The robot's mast folds back by 93° for transport. On each leg we need a piece that stops the mast in both positions and lets one sliding pin lock it there. Datum: the mast's hinge axis, x forward, z up, mast standing.

The leg is 38 mm deep, leans forward by 9°, and its inner face is 102 mm from the machine's middle. The fixed lock ear's outer face is at 91.4 mm. The roof bracket's top lies at z = 27; the hood's back is a vertical face at x = −60, below the hinge. The lock pin, 9.5 mm in diameter, runs across the machine at a radius of 112.5 mm and 115° up from the forward direction. That place stays fixed while the mast turns.

A branch may pull at the mast's head with 300 N, 615 mm above the hinge. Rain and dust; 80 a year.

A piece that turns with the leg and passes the pin's fixed place wants to be an arc about the hinge. I cut it as a ring segment, from 100 to 125 mm radius, so that the pin's circle runs along its middle. It is welded to the leg's inner face.

Two 10.5 mm holes lie on that circle, at 115° and at 22°. They are 93° apart, so the second comes to the pin when the mast is down. The 1 mm of play lets the pin in by hand and costs about half a degree.

The ends are the stops. The front one is cut level at z = 27 and lands on the roof bracket; the rear one is cut so that it lies against the hood's back when folded.

S235 plate of 9.5 mm leaves 1.1 mm to the ear. The branch makes 185 N m. If it pulls back, that is 1.6 kN at the pin; even on one quadrant this presses the hole with only 18 MPa. If it pulls forward, the front end takes 1.7 kN, 73 mm ahead of the place where the arc leaves the leg. On one quadrant that is 124 N m, which bends the section of 25 x 9.5 mm with 125 MPa. S235 yields at 235 MPa, so it holds.

CAD program (FreeCAD, mm):

```python
"""Quadrant. Rests on the roof bracket when the mast stands, and on the hood's back when it is folded; a hole locks each."""

import math
import FreeCAD as App
import Part
from FreeCAD import Vector

PLATE_10 = 9.53
ROOF_TOP = 1192
HINGE = (60, 1165)
MAST_FOLD = 93
QUADRANT_IN, QUADRANT_OUT, LOCK_ANGLE = 100, 125, 115
LOCK_HOLE = 10.5
LOCK_R = (QUADRANT_IN + QUADRANT_OUT) / 2


def polar(centre, radius, angle):
    return centre[0] + radius * math.cos(math.radians(angle)), centre[1] + radius * math.sin(math.radians(angle))


# Drawn flat in XY, then stood up into XZ
bottom = -PLATE_10 / 2
quadrant = Part.makeCylinder(QUADRANT_OUT, PLATE_10, Vector(0, 0, bottom))
quadrant = quadrant.cut(Part.makeCylinder(QUADRANT_IN, PLATE_10, Vector(0, 0, bottom)))

roof = Part.makeBox(300, 200, PLATE_10, Vector(-150, ROOF_TOP - HINGE[1] - 200, bottom))
quadrant = quadrant.cut(roof)

hood = Part.makeBox(150, 150, PLATE_10, Vector(-HINGE[0], -150, bottom))
hood.rotate(Vector(0, 0, 0), Vector(0, 0, 1), -MAST_FOLD)
quadrant = quadrant.cut(hood)

for angle in (LOCK_ANGLE, LOCK_ANGLE - MAST_FOLD):
    x, y = polar((0, 0), LOCK_R, angle)
    quadrant = quadrant.cut(Part.makeCylinder(LOCK_HOLE / 2, PLATE_10, Vector(x, y, bottom)))

quadrant = quadrant.removeSplitter()
quadrant.rotate(Vector(0, 0, 0), Vector(1, 0, 0), 90)

result = quadrant
Part.show(result)
```
